An air launcher on a moving carriage draws each shot from an upright reservoir, and this piece is the reservoir's wall. Its head and its floor have spigots 123.6 mm across and 8 mm long that point toward each other, with their shoulders 954 mm apart; all ports are in those two pieces. A steadying ring with a 134 mm bore must slide on from below, over the lower joint. The reservoir is to hold at least 10 litres, works at up to 4 bar, must withstand 8 bar and is tested with water at 12 bar. It hangs from the carriage, so weight counts, and melt water reaches it. Twenty are needed a year.

Drawn tube of 130 x 3 mm fits between the given sizes. Its 124 mm bore leaves 0.2 mm a side on the spigots, and the outside leaves 2 mm a side in the ring, enough to pass a weld seam that stands 1.5 mm proud.

At 8 bar the hoop stress is 0.8 x 124 / (2 x 3) = 16.5 MPa, and in the water test at 12 bar it is 24.8 MPa. Along the tube, which is what the end seams carry, it is half of that. This leaves a wide margin even where welding has softened the 6061-T6. The tube weighs 3.1 kg; steel of the same wall would weigh nearly three times as much.

Sawn to 954 mm it holds about 11.3 litres between the spigots. It has no holes, since every port sits in thicker metal at the ends. The saw is the only machine it needs. Powder coating follows once the ends are welded on.

CAD program (OpenSCAD, mm):

```openscad
// Reservoir tube.

$fn = 192;

TUBE_Z = 745;
TANK_D = 130;
TANK_WALL = 3;
TANK_SPIGOT = 8;
TANK_FLOOR = 14;
TANK_HEAD_Z = 1705;
TANK_L = TANK_HEAD_Z - TUBE_Z - TANK_FLOOR + TANK_SPIGOT;

outside = TANK_D;
inside = TANK_D - 2 * TANK_WALL;

linear_extrude(TANK_L)
    difference() {
        circle(d = outside);
        circle(d = inside);
    }
```
